- Rear half of a four-pole 700 A breaker: holds live parts off an earthed steel plate and keeps the poles' arcs apart. 10,000 a year.
- Datum: middle of the back face; x across, y up, z forward.
- Poles at x ±35 and ±105, each 58 mm clear. Conductors run down to z 8; terminals lie at z 28, with M12 flange nuts at y ±151.
- Plate bolts: M6 at (±70, ±131.5).
- Front half: meets at z 68. M5x80 screws, heads at z 98.5, at x 0, ±70, ±132.5, y −66 and 55.5; also x 0, ±70, y 110.
- Crossbar: 32 mm shaft, 272 long, axis y −32, z 28. Trip bar: 8 mm, axis y −94, z 68.
- Mechanism: M4x50 screws at x 0.7 and 69.3, y −85 and 41.
- Arc chutes, 55 wide, stand at y 101, z 23; cross sheets at y ±120.5.
- Rear plates slide on from behind by T tongues at x 0, ±70, y ±156.5.
- Heaters, 39 wide, lie at y −136 to −60, z 24 to 28, and reach 130 °C.
- Strap screws: 4.2x22 tapping, heads at z 33, 13 mm either side of each pole's middle, y ±126.5.
- Armature springs, 6 mm inside, stand on the floor in each pole's middle at y −85.

Arcs and 130 °C heaters rule out an ordinary thermoplastic, so this is glass polyester, compression moulded. That process wants draft and no undercuts, so every pocket opens to the front, back or end, with 0.5 degrees of draft.

The 58 mm chambers leave 12 mm walls between poles, thick enough to take the screws. The outer walls are 6 mm beside the arc chambers. The floor is 8 mm, or 4 mm at the grooves across its back.

The crossbar drops into round-bottomed seats cut through the walls. They stop 2.5 mm short of the outside, so the shaft is shut in endways. The trip bar lies half in the base, on the joint.

M5 and M4 nuts sit in hexagonal pockets 25 mm deep from the back, where they cannot turn. The arc chutes' ledges end inside the walls, 30 mm from each pole's middle, and so stop 0.77 mm short of the three M5 pockets at y 110. At 31 mm they would run 0.23 mm into both sides. That would leave 8.00 mm at z 8, no play for a nut 8 mm across flats, and an undercut of 0.1 mm a side that would trap the mould pin. Flange nuts drop into the ribbed terminal platforms from the front. The long M6 holes are cored from both faces and meet halfway, which keeps the mould pins short. Grooves in the rim take the front half's tongues.

The part in CadQuery (millimetres):

```python
"""Base."""

import math

import cadquery as cq

PITCH = 70
HALF_W = 2 * PITCH
POLES = [PITCH * (k - 1.5) for k in range(4)]
WALLS = [-PITCH, 0, PITCH]
MECH_X = POLES[2]
SIDES = (-1, 1)
DRAFT = 0.5
PLAY = 0.2
FLOOR = 8
SPLIT = 68
CEILING = 99
SIDE_END = 147
BODY_END = 164
CHAMBER, SEAT_END = 29, 137.5  # half widths
DUCT, DUCT_DEPTH = (-10, 18), 5
REAR_GROOVES = (43.5, 30.5, -44, -56)
MOUNT_U = 131.5
MOUNT_HOLES = [(s * PITCH, e * MOUNT_U) for e in SIDES for s in SIDES]
CASE_SCREWS = [(x, u) for x in (-132.5, *WALLS, 132.5) for u in (-66, 55.5)] + [(x, 110) for x in WALLS]  # M5
NUT_SEAT = 25
INNER_TONGUES, OUTER_TONGUES = ((-153, -101), (-76, -51), (-13, 32), (49, 153)), ((-117, -101), (-87, -51), (24, 117))
BMC_PILOT = 3.8
FIN_U = 156.5
COPPER = 5
PAD = 28
PAD_TOP = PAD + COPPER
BOLT_U, STRAP_SCREW_X, STRAP_SCREW_U = 151, 13, 126.5
BOLT_HOLE = 13
HEATER_T = 4
HEATER_W = 39
HEATER_U = (-136, -60)
HEATER_BACK = PAD - HEATER_T
AXLE = cq.Vector(-32, 28)
HUB_R = 16
CHUTE_X = 25.6
CHUTE = cq.Vector(101.25, 61)
CHUTE_H, BAFFLE_U = 2 * (CEILING - PLAY - CHUTE.y), 120.5
TRIP_BAR = (-94, SPLIT)
FOOT_X = 34.3
FEET = ((-85, 9), (41, 12))
FRAME_SCREWS = [(MECH_X + s * FOOT_X, u) for s in SIDES for u, _ in FEET]
ARMATURE = cq.Vector(-106, 44)
POLE_FACE = 34
POLE_ARM = 21
SPRING_U = ARMATURE.x + POLE_ARM


def span(size, inset=0):
    low, high = sorted(size) if isinstance(size, tuple) else (-size, size)
    return low + inset, high - inset


def about(middle, half):
    return middle - half, middle + half


def drafted(plan, d0, d1):
    """Pads or pockets that narrow by the draft from d0 to d1."""
    pads = plan.extrude(abs(d1 - d0), taper=DRAFT)
    if d1 < d0:
        pads = pads.mirror("XY")
    return pads.translate((0, 0, d0))


def block(xs, us, d0, d1, at=(0,)):
    (x0, x1), (y0, y1) = span(xs), span(us)
    centres = [(x + (x0 + x1) / 2, (y0 + y1) / 2) for x in at]
    return drafted(cq.Workplane("XY").pushPoints(centres).rect(x1 - x0, y1 - y0), d0, d1)


def boss(diameter, points, d0, d1):
    return drafted(cq.Workplane("XY").pushPoints(points).circle(diameter / 2), d0, d1)


def nut_pockets(flats, points, d0, d1, turn=30):
    radius = flats / 2 / math.cos(math.radians(30))
    angles = [math.radians(turn + 60 * k) for k in range(6)]
    plan = cq.Workplane("XY")
    for x, y in points:
        plan = plan.polyline([(x + radius * math.cos(a), y + radius * math.sin(a)) for a in angles]).close()
    return drafted(plan, d0, d1)


seat = (
    block(SEAT_END, about(AXLE.x, HUB_R + 0.55), SPLIT, AXLE.y - HUB_R - 0.15)
    .edges("|X and <Z")
    .fillet(HUB_R + 0.1)
)

base = block(HALF_W, SIDE_END, SPLIT, 0).union(block(HALF_W - 3.6, BODY_END, SPLIT, 0))
for u in REAR_GROOVES:
    base = base.cut(block(HALF_W + 1, about(u, 2.5), 0, 4))
for e in SIDES:  # T slots for the rear plates
    for half, end in ((2.5, BODY_END + 5), (4.2, FIN_U + 3.7)):
        base = base.cut(block(half, (e * (FIN_U - 0.3), e * end), 0, SPLIT, WALLS))

base = base.cut(block(CHAMBER, BODY_END + 5, SPLIT, FLOOR, POLES))
for s in SIDES:  # side ducts and their walls
    base = base.union(block((s * (HALF_W - DUCT_DEPTH - 4), s * (HALF_W - 3)), span(DUCT, -4), FLOOR, SPLIT))
    base = base.cut(block((s * (HALF_W - DUCT_DEPTH - 0.5), s * (HALF_W + 2)), DUCT, 0, SPLIT))
base = (
    base.union(boss(13, [(x, u) for x, u in CASE_SCREWS if x not in WALLS], FLOOR, SPLIT))
    .union(boss(17, MOUNT_HOLES, FLOOR, SPLIT))
    .cut(nut_pockets(8.6, CASE_SCREWS, 0, NUT_SEAT))
    .cut(nut_pockets(7.6, FRAME_SCREWS, 0, NUT_SEAT))
)

for e in SIDES:  # terminal platforms, each with a captive M12 flange nut
    for xs, (u0, u1) in ((30, (120, 124.5)), (18, (160, 163)), ((8, 18), (122, 162)), ((-18, -8), (122, 162)), (13, (136.5, 162))):
        base = base.union(block(xs, (e * u0, e * u1), FLOOR, PAD, POLES))
    nuts = [(x, e * BOLT_U) for x in POLES]
    strap_screws = [(x + s * STRAP_SCREW_X, e * STRAP_SCREW_U) for x in POLES for s in SIDES]
    base = (
        base.cut(boss(26.6, nuts, PAD, PAD - 3.8))
        .cut(nut_pockets(18.5, nuts, PAD, PAD - 12.2, turn=0))
        .cut(boss(BOLT_HOLE, nuts, PAD - 12, FLOOR))
        .cut(boss(BMC_PILOT, strap_screws, PAD, FLOOR + 2))
    )

base = base.cut(block(HEATER_W / 2 + 0.3, span(HEATER_U, -3), PAD, HEATER_BACK, POLES))
for s in SIDES:  # ledges for the arc chutes, ending short of the nut pockets in the walls
    base = base.union(block((s * CHUTE_X, s * 30), about(CHUTE.x, 15), FLOOR, CHUTE.y - CHUTE_H / 2, POLES))
base = base.union(boss(5.6, [(x, SPRING_U) for x in POLES], FLOOR, POLE_FACE - 2))  # guides for the armature springs
for e in SIDES:  # baffle grooves
    base = base.cut(block(CHAMBER + 2.6, about(e * BAFFLE_U, 1.5), SPLIT, PAD_TOP, POLES))

# grooves, with play, for the tongues on the middle cover's walls and the spigots round its screws
low = SPLIT - 4 - PLAY
for walls, tongues in ((WALLS, INNER_TONGUES), ((3 - HALF_W, HALF_W - 3), OUTER_TONGUES)):
    for us in tongues:
        base = base.cut(block(1.2 + PLAY, span(us, -PLAY), SPLIT, low, walls))
for diameter, points in ((8.6, CASE_SCREWS), (11, MOUNT_HOLES)):
    base = base.cut(boss(diameter + 2 * PLAY, points, SPLIT, low))

trip_bar = cq.Workplane("YZ").workplane(offset=-SEAT_END).pushPoints([TRIP_BAR]).circle(8.3 / 2).extrude(2 * SEAT_END)
base = (
    base.cut(seat)
    .cut(trip_bar)
    .cut(boss(6, CASE_SCREWS, SPLIT, NUT_SEAT))
    .cut(boss(5, FRAME_SCREWS, SPLIT, NUT_SEAT))
)
for mouth in (0, SPLIT):
    base = base.cut(boss(7.2, MOUNT_HOLES, mouth, SPLIT / 2))

result = base
```
